- Takes the drive from a motor pinion to the three planet gears of a robot's base reducer, and turns round a standing cable tube 60 mm across.
- Heights are from the lower face of the lower bearing.
- Bearings: two of 70 × 90 × 10 mm, at 0 to 10 and 63 to 73 mm. The lower one is already seated in the reducer when this part goes in.
- Planets: 33 teeth, module 1.75, at 14 to 25 mm, 70.875 mm from the axis.
- Pinion: 27 teeth, module 1.75, at 43 to 61 mm, 118.125 mm from the axis. The centres are fixed, and the mesh needs 0.12 mm of play, shared equally.
- Step-down from the pinion: 4:1.
- Room: 102 mm radius, under a roof at 64 mm; the upper bearing sits in an opening in that roof.
- 38 N m steady, 115 N m peak, 750 rpm, in grease.
- 400 a year.

The 4:1 step gives a wheel of 108 teeth, and the planets' centres give a sun of 48. Both are cut on one hollow piece, so no joint between them has to carry the 115 N m.

At peak each planet takes 115 / 0.042 / 3 = 910 N. Over 11 mm of tooth that is roughly 120 MPa at the root. The flanks roll all day, so the steel is 16MnCr5, case-hardened and ground.

The sun is 13 mm wide and overlaps the planets by 1 mm each side. The wheel is 16 mm wide and lies 1 mm inside the pinion's ends. Its teeth are cut 0.06 mm thinner than nominal, which gives half of the play.

Between them is an 18 mm neck, 76 mm across. The hob's centre must reach the end of the sun's teeth without touching the wheel, so the hob has to be under 36 mm across. The grinding wheel for the sun's flanks has the same limit, so it must be a small one, plated with CBN.

The 62 mm bore clears the tube by 1 mm all round. The upper journal is 70.02 mm, tight in its ring; the lower is 69.98 mm and slides into the seated bearing.

The part in FreeCAD (millimetres):

```python
"""Centre gear."""

import math

import FreeCAD as App
import Part
from FreeCAD import Vector

Z = Vector(0, 0, 1)
LEAD_IN = 0.5
TIGHT = 0.02
EASY = 0.02


def polar(radius, degrees):
    return radius * math.cos(math.radians(degrees)), radius * math.sin(math.radians(degrees))


MODULE = 1.75
SUN_TEETH = 48
BACKLASH, SPUR_BACKLASH = 0.02, 0.06  # off each gear's teeth: where the sun meets the planets, and where the wheel meets the pinion on fixed centres
BEARING_6814 = (70, 90, 10)
WHEEL_TEETH = 108
CENTRE_L = 73
CENTRE_BORE = 62
CENTRE_NECK = 76
CENTRE_SUN, CENTRE_WHEEL = (13, 26), (44, 60)


def turned(profile):
    """Revolves corners (radius, z) about the z axis, solid to the axis."""
    corners = [(0, profile[0][1]), *profile, (0, profile[-1][1])]
    points = [Vector(r, 0, z) for r, z in corners]
    face = Part.Face(Part.makePolygon(points + points[:1]))
    return face.revolve(Vector(0, 0, 0), Z, 360)


def gear_teeth(module, teeth, z0, z1, backlash=BACKLASH):
    """Involute teeth of 20 degrees, one of them on +x."""
    pitch, pressure = module * teeth / 2, math.radians(20)
    base, tip, root = pitch * math.cos(pressure), pitch + module, pitch - 1.25 * module
    thick = module * math.pi / 2 - backlash
    involute = lambda a: math.tan(a) - a
    half = lambda r: math.degrees(thick / (2 * pitch) + involute(pressure) - involute(math.acos(base / r)))
    radii = [root + (tip - root) * t for t in (0, 0.1, 0.3, 0.6, 1)]
    edges = []
    for k in range(teeth):
        middle = 360 * k / teeth
        point = lambda r, degrees: Vector(*polar(r, middle + degrees), z0)
        rising, falling = Part.BSplineCurve(), Part.BSplineCurve()
        rising.interpolate([point(r, -half(r)) for r in radii])
        falling.interpolate([point(r, half(r)) for r in reversed(radii)])
        top = Part.Arc(*[point(tip, side * half(tip)) for side in (-1, 0, 1)])
        gap = Part.Arc(*[point(root, 180 / teeth + side * (180 / teeth - half(root))) for side in (-1, 0, 1)])
        edges += [curve.toShape() for curve in (rising, top, falling, gap)]
    return Part.Face(Part.Wire(edges)).extrude(Z * (z1 - z0))


def chamfered(profile, inside=False, size=LEAD_IN):
    """The profile with a lead-in at both ends."""
    (r0, z0), (r1, z1), c = profile[0], profile[-1], size if inside else -size
    return [(r0 + c, z0), (r0, z0 + size), *profile[1:-1], (r1, z1 - size), (r1 + c, z1)]


def stepped(*steps):
    """A profile from a first z and steps (diameter, z of its end)."""
    ends = [steps[0], *[z for _, z in steps[1:]]]
    return [(d / 2, z) for (d, z1), z0 in zip(steps[1:], ends) for z in (z0, z1)]


JOURNALS = BEARING_6814[0] - EASY, BEARING_6814[0] + TIGHT

shaft = turned(chamfered(stepped(0, (JOURNALS[0], BEARING_6814[2]), (CENTRE_NECK, CENTRE_L - BEARING_6814[2]), (JOURNALS[1], CENTRE_L))))
bore = turned(chamfered(stepped(0, (CENTRE_BORE, CENTRE_L)), True))
sun = gear_teeth(MODULE, SUN_TEETH, *CENTRE_SUN)
wheel = gear_teeth(MODULE, WHEEL_TEETH, *CENTRE_WHEEL, backlash=SPUR_BACKLASH)

gear = shaft.multiFuse([sun, wheel]).removeSplitter().cut(bore)

result = gear
Part.show(result)
```
